- Carries the folding prism of a compass, and is lifted up to 4 mm by a fingernail to focus it against about 6 N.
- Datum: the prism's hinge axis, level. "Back" is toward the compass.
- Below: two upright pins, 10 mm apart and 0.5 mm in front of the axis. Their Ø2.02 spigots are 3.9 mm long above shoulders 5.7 mm below the axis. At that level the part also rests on a block, whose front edge is 16 mm wide and 4.1 mm forward.
- Above: a prism housing on a Ø2 pin, with a 5.66 mm gap between its knuckles. Flat faces 1.5 mm either side of the axis come down in turn as it folds over 180°. Both ends need a firm stop.
- Behind: a turning ring, 3.1 mm from the axis.
- A gap 17 mm wide in the lid closes round it.
- Load: 30 N down, 21 mm from the axis, either way. 3,000 a year.

The housing's faces are both 1.5 mm from the axis. A flat top 1.5 mm below the axis therefore stops it at both ends without any added feature. From there down to the block is 4.2 mm, which is the plate's thickness and enough to grip the 3.9 mm spigots.

The plate is 16 mm wide and clears the lid's gap by 0.5 mm a side. It reaches 2.5 mm back, short of the turning ring, and 5.5 mm forward. That leaves a 1.4 mm lip over the block for the nail.

The middle knuckle is 5.6 mm long and Ø3 round a Ø2 bore, so its wall is only 0.5 mm. The worst case is the load on the inner side, where the short back edge is the fulcrum: 30 × (21 − 2.5)/2.5 = 222 N. Over two walls that is about 40 MPa.

It is milled from free-cutting brass. The pin holes are reamed for a 0.02 mm press fit and go right through, so a punch can drive the pins out.

CAD program (CadQuery, mm):

```python
"""Slide head. The prism's hinge is its x axis."""

import cadquery as cq

HINGE_Z = 23
PIN_D = 2
PRISM_Y = -32.8
PRISM_Z = 28.7
PRISM_KNUCKLE_R = 1.5
PRISM_MID = 5.6
HEAD_W = 16
HEAD_BACK = 2.5
HEAD_LIP = 5.5
HEAD_CORNER = 1
SLIDE_X = 5
SLIDE_Y = -33.3
SLIDE_HOLE = 2
BLOCK_TOP = HINGE_Z
SLIDE_HOLES = [(-SLIDE_X, SLIDE_Y), (SLIDE_X, SLIDE_Y)]
HEAD_HOLES = [(x, y - PRISM_Y) for x, y in SLIDE_HOLES]

head = (
    cq.Workplane("XY", origin=(0, 0, -PRISM_KNUCKLE_R))
    .center(0, (HEAD_BACK - HEAD_LIP) / 2)
    .rect(HEAD_W, HEAD_BACK + HEAD_LIP)
    .extrude(BLOCK_TOP + PRISM_KNUCKLE_R - PRISM_Z)
    .edges("|Z")
    .fillet(HEAD_CORNER)
    .faces(">Z")
    .workplane(origin=(0, 0, 0))
    .pushPoints(HEAD_HOLES)
    .hole(SLIDE_HOLE)
)

knuckle = (
    cq.Workplane("YZ")
    .moveTo(-PRISM_KNUCKLE_R, -PRISM_KNUCKLE_R)
    .lineTo(PRISM_KNUCKLE_R, -PRISM_KNUCKLE_R)
    .lineTo(PRISM_KNUCKLE_R, 0)
    .threePointArc((0, PRISM_KNUCKLE_R), (-PRISM_KNUCKLE_R, 0))
    .close()
    .moveTo(0, 0)
    .circle(PIN_D / 2)
    .extrude(PRISM_MID / 2, both=True)
)

result = head.union(knuckle)
```
